A control panel with screen and switches lies on the robot's sloping nose, where roof drips run over it. Design the seal between panel and nose.

Origin at the panel's centre, x down the slope. The panel is 162 × 472 mm, 1.5 mm sheet. The nose plate beneath has an opening of 134 × 396 mm with 6 mm corners, central. Four M5 screws pass at x = −63 and 59, y = ±220. Ten M4 studs on the panel go through at x = ±73.5, y = 0, ±74 and ±148. The finished gap between the two sheets is to be 1 mm. The seal stays on the nose when the panel is lifted. One per robot, 50 robots a year.

Thin sheet and a 1 mm gap call for a thin, soft seal. Closed-cell foam 1.5 mm thick, squeezed by a third, fills the gap without bowing the panel between its studs. Foam does not stop a screw, so the studs' lock nuts and the M5 screws, which are held by thread lock, are turned only until the gap is 1 mm; tightened home, they would crush the foam and bow the panel. An adhesive back holds it to the nose. It is cut as one frame, so no joint faces the water running down the slope.

The outside is 160 × 470 mm, 1 mm inside the panel's edge all round, so the foam stays covered. The inside follows the nose opening, 134 × 396 mm. The long sides are then 13 mm wide with the studs at their middle, and the ends 37 mm wide, with room for the screws.

The stud holes are 4 mm, the size of the studs, so the foam closes round them. The four screw holes are 6.6 mm.

The part in OpenSCAD (millimetres):

```openscad
// Panel gasket. The origin lies 91 mm up the slope from the panel's centre, on the nose plate's upper face.

$fn = 96;

NOSE_SCREWS = [28, 150];  // down the slope
PANEL_FROM = 10;
PANEL_TO = 172;
PANEL_HALF = 236;
PANEL_MIDDLE = [(PANEL_FROM + PANEL_TO) / 2, 0];
PANEL_OPENING = [PANEL_TO - PANEL_FROM - 28, 396];
STUD_EDGE = 7.5;  // flush studs draw both long sides down on the gasket
STUD_PITCH = 74;
STUD = 4;
GASKET = 1.5;
RAIL_Y = 220;
BOTH = [-1, 1];
PANEL_STUDS = [for (x = [PANEL_FROM + STUD_EDGE, PANEL_TO - STUD_EDGE], k = [-2:2]) [x, k * STUD_PITCH]];
NOSE_HOLES = [for (x = NOSE_SCREWS, s = BOTH) [x, s * RAIL_Y]];

module rounded_rectangle(size, r) {
    offset(r = r)
        square([size[0] - 2 * r, size[1] - 2 * r], center = true);
}

module holes(places, d) {
    for (p = places)
        translate(p)
            circle(d = d);
}

module gasket() {
    linear_extrude(height = GASKET)
        difference() {
            translate(PANEL_MIDDLE)
                rounded_rectangle([PANEL_TO - PANEL_FROM - 2, 2 * PANEL_HALF - 2], 7);
            translate(PANEL_MIDDLE)
                rounded_rectangle(PANEL_OPENING, 6);
            holes(NOSE_HOLES, 6.6);
            holes(PANEL_STUDS, STUD);
        }
}

gasket();
```
